A coreless motor drives a very small planetary reducer through this gear on its shaft. Distances are from the shaft's tip toward the motor.

- Shaft: 1 mm across, with a flat that leaves 0.9 mm, over the first 1.3 mm.
- The motor's bearings must not take any fitting force.
- Three planets turn on a radius of 2.25 mm, from 0.3 mm ahead of the tip to 1.2 mm behind it. They have 15 teeth, module 0.15, 20°, and run in a fixed ring of 45 teeth. Ratio: 4:1.
- The motor's mount begins at 1.4 mm. When the motor is changed, the gear comes out with it through the mount's M3 x 0.35 thread, whose core is 2.62 mm.
- Up to 4 mN m and 34,500 rpm.
- Gears below module 0.3 can't be hobbed in the shop.
- Yearly need: 1,500.

The ratio fixes 15 teeth, and their tips at 2.55 mm just pass the mount's thread, with 0.035 mm a side. The motor can therefore be taken out with its gear on.

Pinion wire in nickel silver brings the teeth ready drawn. The shop drills it, parts it off and broaches the bore to the shaft's shape.

A press fit would push on the motor's bearings. I make the bore 1.02 mm, with its flat to match, so the gear slides on with 0.01 mm all round for retaining compound. The flat takes the torque, and the end of the flat stops the gear. From bore to tooth root 0.43 mm of metal remains.

At 1.3 mm long the gear uses the whole flat and stays 0.1 mm clear of the mount. Its front edge is chamfered 0.15 mm so that the teeth find the planets.

The part in CadQuery (millimetres):

```python
"""First sun."""

import math
import cadquery as cq

BOND = 0.02  # room for retaining compound in the first sun
FINE_LEAD = 0.15
MODULE, PRESSURE_ANGLE, BACKLASH = 0.15, 20, 0.015
WHEEL_TEETH = 15
PINION_L = 1.3  # the first sun
SHAFT_D = 1
SHAFT_FLAT = 0.9


def half_section(points):
    """The sketch of a turned piece from its (diameter, z) corners."""
    return cq.Workplane("XZ").polyline([(d / 2, z) for d, z in points]).close()


def flank(teeth, thickness, low, high):
    """Three (radius, half angle) points up an involute flank, for a tooth that is so thick on its pitch circle."""
    pitch = MODULE * teeth / 2
    base = pitch * math.cos(math.radians(PRESSURE_ANGLE))
    involute = lambda r: math.sqrt(max(r * r / base ** 2 - 1, 0)) - math.acos(min(base / r, 1))
    low = max(low, base)
    return [(r, thickness / (2 * pitch) + involute(pitch) - involute(r)) for r in (low, (low + high) / 2, high)]


def gear_section(teeth, root_d, tip_d, thickness):
    """An involute wheel with a tooth on +x."""
    points = flank(teeth, thickness, root_d / 2, tip_d / 2)
    polar = lambda r, a: (r * math.cos(a), r * math.sin(a))
    foot = points[0][1]
    step = 2 * math.pi / teeth
    section = cq.Workplane("XY").moveTo(*polar(root_d / 2, -foot))
    for i in range(teeth):
        middle = i * step
        right = [polar(r, middle - a) for r, a in points]
        left = [polar(r, middle + a) for r, a in points]
        section = (
            section.lineTo(*right[0])
            .threePointArc(right[1], right[2])
            .threePointArc(polar(tip_d / 2, middle), left[2])
            .threePointArc(left[1], left[0])
            .lineTo(*polar(root_d / 2, middle + foot))
            .threePointArc(polar(root_d / 2, middle + step / 2), polar(root_d / 2, middle + step - foot))
        )
    return section.close()


WHEEL_D = MODULE * (WHEEL_TEETH + 2)
WHEEL = (WHEEL_TEETH, MODULE * (WHEEL_TEETH - 2.5), WHEEL_D, math.pi * MODULE / 2 - BACKLASH)  # teeth, root and tip diameter, tooth thickness


def wheel(width):
    """A length of pinion wire. Its teeth are chamfered at the front, where they slide into mesh."""
    chamfer = half_section(
        [(WHEEL_D - 2 * FINE_LEAD, 0), (WHEEL_D + 2 * FINE_LEAD, 0), (WHEEL_D + 2 * FINE_LEAD, 2 * FINE_LEAD)]
    ).revolve(360, (0, 0), (0, 1))
    return gear_section(*WHEEL).extrude(width).cut(chamfer)


def shaft_end(length, play=0):
    """A length of the motor's shaft at its flat."""
    flat = (
        cq.Workplane("XY")
        .box(SHAFT_D, SHAFT_D, length, centered=(True, False, False))
        .translate((0, SHAFT_FLAT + (play - SHAFT_D) / 2, 0))
    )
    return cq.Workplane("XY").circle((SHAFT_D + play) / 2).extrude(length).cut(flat)


result = wheel(PINION_L).cut(shaft_end(PINION_L, BOND))
```
